A technician presses this piece to unlatch a fan module, then pulls the handle next to it. It fits on the end of a flat steel spring.

Datum: the spring's outer end, middle of its thickness; sizes in mm.
- The spring is 0.5 thick and 13 wide; 15 of its length is available.
- A barb 3 wide is cut from its middle. The barb's free end points back along the spring, 11.9 from the end, and stands 1.4 off the plane on the handle's side.
- The handle is a 4 mm upright rod, its centre 14.9 behind the spring's plane and 6 in from the end.

The thumb pushes toward the rod with up to 10 N in normal use. Opposite the rod, the spring has then moved about 6.5. A harder push must go into the rod, not the spring. The tab must be easy to spot, fit without tools and not rattle. Material to UL 94 V-0. Make 60,000 a year.

Spotting it is a matter of colour, so the tab is moulded in purple PC-ABS V0. It is 17 mm long, 16.4 wide and 3.7 thick, with rounded rims and three curved ridges 0.3 mm high for grip.

A slide cores the slot for the spring. The slot has 0.18 mm of room on each face at its mouth, and its draft leaves 0.05 mm at the spring's end. That alone would rattle, so crush ribs close to 0.46 mm on the 0.5 mm strip. A deeper channel on the handle's side lets the barb through as the tab is pushed on. The barb then springs into a window 4 mm wide and holds the tab by its edge.

Behind the tab a cross-shaped stop stands 2.8 mm high. At rest it is 7.8 mm from the rod; normal travel uses about 6.5. A hard push therefore lands on the rod soon after the spring's own travel ends. The cross tapers toward its crest for draft.

The model, in FreeCAD:

```python
"""Release tab.

The origin is the middle of the slot's mouth, 15 in from the outer end of the spring (the leaf).
x runs away from that end, and the thumb's face looks along +z, the handle's side along -z.
LEAF_END_X, BARB_X and TAB_X count from another zero, 38.5 in from the same end; only their differences matter.
"""

import math

import FreeCAD as App
import Part
from FreeCAD import Vector

DRAFT = 0.5
LEAF_T = 0.5
LEAF_END_X = -38.5
BLADE_W = 13
BARB_X = -36.5
BARB_L = 10
TAB_X, TAB_L, TAB_W, TAB_T, TAB_WALL = -23.5, 17, 16.4, 3.7, 1.2
TAB_PLAY, TAB_CHANNEL = 0.18, 1.15
TAB_RIB_Y, TAB_RIB_W, TAB_GRIP = 5.6, 0.8, 0.04  # crush ribs in the slot grip the leaf
STOP_X, STOP_H = -12, 2.8  # a cross behind the tab meets the handle soon after the leaf's normal travel ends
RIDGE_X, RIDGE_PITCH, RIDGE_CHORD, RIDGE_BOW, RIDGE_W, RIDGE_H = -4, 4.4, 11.5, 2.3, 0.7, 0.3

TAB_FACE = TAB_WALL + LEAF_T / 2
TAB_BACK = TAB_FACE - TAB_T
TAB_SLOT = TAB_X - LEAF_END_X + 2 * TAB_PLAY


def tab_slot():
    """The room for the leaf, with a channel that lets its barb in, and ribs that grip both its faces."""
    rooms = []
    top = LEAF_T / 2 + TAB_PLAY
    narrowing = TAB_SLOT * math.tan(math.radians(DRAFT))
    for width, low in ((BLADE_W + 0.6, -LEAF_T / 2 - TAB_PLAY), (BLADE_W - 3, -TAB_CHANNEL)):
        ends = []
        for x, inset in ((0, 0), (-TAB_SLOT, narrowing)):
            y, z1, z2 = width / 2 - inset, low + inset, top - inset
            ends.append(
                Part.makePolygon(
                    [Vector(x, -y, z1), Vector(x, y, z1), Vector(x, y, z2), Vector(x, -y, z2), Vector(x, -y, z1)]
                )
            )
        rooms.append(Part.makeLoft(ends, True, True))
    slot = rooms[0].fuse(rooms[1]).removeSplitter()
    grip = (LEAF_T - TAB_GRIP) / 2
    for way in (1, -1):
        for y in (-TAB_RIB_Y, TAB_RIB_Y):
            side = y - TAB_RIB_W / 2
            profile = Part.makePolygon(
                [
                    Vector(0, side, way),
                    Vector(-3, side, way * grip),
                    Vector(-TAB_SLOT, side, way * grip),
                    Vector(-TAB_SLOT, side, way),
                    Vector(0, side, way),
                ]
            )
            slot = slot.cut(Part.Face(profile).extrude(Vector(0, TAB_RIB_W, 0)))
    return slot


def ridge(x):
    """A bowed grip ridge with round ends."""
    end, half = RIDGE_CHORD / 2, RIDGE_W / 2
    radius = (end**2 + RIDGE_BOW**2) / (2 * RIDGE_BOW)
    angle = math.asin(end / radius)
    dx, dy = half * math.cos(angle), half * math.sin(angle)
    points = [
        Vector(x + px, py, TAB_FACE)
        for px, py in (
            (-dx, -end - dy),
            (-RIDGE_BOW - half, 0),
            (-dx, end + dy),
            (dy, end + dx),
            (dx, end - dy),
            (-RIDGE_BOW + half, 0),
            (dx, -end + dy),
            (dy, -end - dx),
            (-dx, -end - dy),
        )
    ]
    arcs = [Part.Arc(*points[i : i + 3]).toShape() for i in (0, 2, 4, 6)]
    return Part.Face(Part.Wire(arcs)).extrude(Vector(0, 0, RIDGE_H))


def outline(z):
    """The tab's outline at height z, drafted by 2 degrees away from z = 0."""
    inset = abs(z) * math.tan(math.radians(2))
    x1, x2, y = -TAB_L + inset, -inset, TAB_W / 2 - inset
    r = 1.5 - inset
    m = r * (1 - math.sqrt(0.5))
    a, b = Vector(x2, -y, z), Vector(x2, y, z)
    c, d = Vector(x1 + r, y, z), Vector(x1, y - r, z)
    e, f = Vector(x1, -y + r, z), Vector(x1 + r, -y, z)
    curves = [
        Part.LineSegment(a, b),
        Part.LineSegment(b, c),
        Part.Arc(c, Vector(x1 + m, y - m, z), d),
        Part.LineSegment(d, e),
        Part.Arc(e, Vector(x1 + m, -y + m, z), f),
        Part.LineSegment(f, a),
    ]
    return Part.Wire([curve.toShape() for curve in curves])


def rectangle(length, width, z):
    """A rectangle centred on the stop."""
    x, y = length / 2, width / 2
    corners = [(-x, -y), (x, -y), (x, y), (-x, y), (-x, -y)]
    return Part.makePolygon([Vector(STOP_X + px, py, z) for px, py in corners])


tab = Part.makeLoft([outline(0), outline(TAB_FACE)], True, True).fuse(
    Part.makeLoft([outline(0), outline(TAB_BACK)], True, True)
)
for rim in (TAB_BACK, TAB_FACE):
    edges = [
        edge
        for edge in tab.Edges
        if abs(edge.CenterOfMass.z - rim) < 0.01 and edge.CenterOfMass.x < -0.5
    ]
    tab = tab.makeFillet(0.9, edges)
for i in range(3):
    tab = tab.fuse(ridge(RIDGE_X - i * RIDGE_PITCH))
tab = tab.cut(tab_slot())

# Window for the barb, and the stop
barb = BARB_X + BARB_L - TAB_X
tab = tab.cut(Part.makeBox(5, 4, -0.5 - TAB_BACK, Vector(barb - 5, -2, TAB_BACK)))
for foot, crest in (((7, 1.2), (5, 1)), ((1.2, 12), (1, 2))):
    tab = tab.fuse(
        Part.makeLoft([rectangle(*foot, TAB_BACK), rectangle(*crest, TAB_BACK - STOP_H)], True)
    )

result = tab.removeSplitter()
Part.show(result)
```
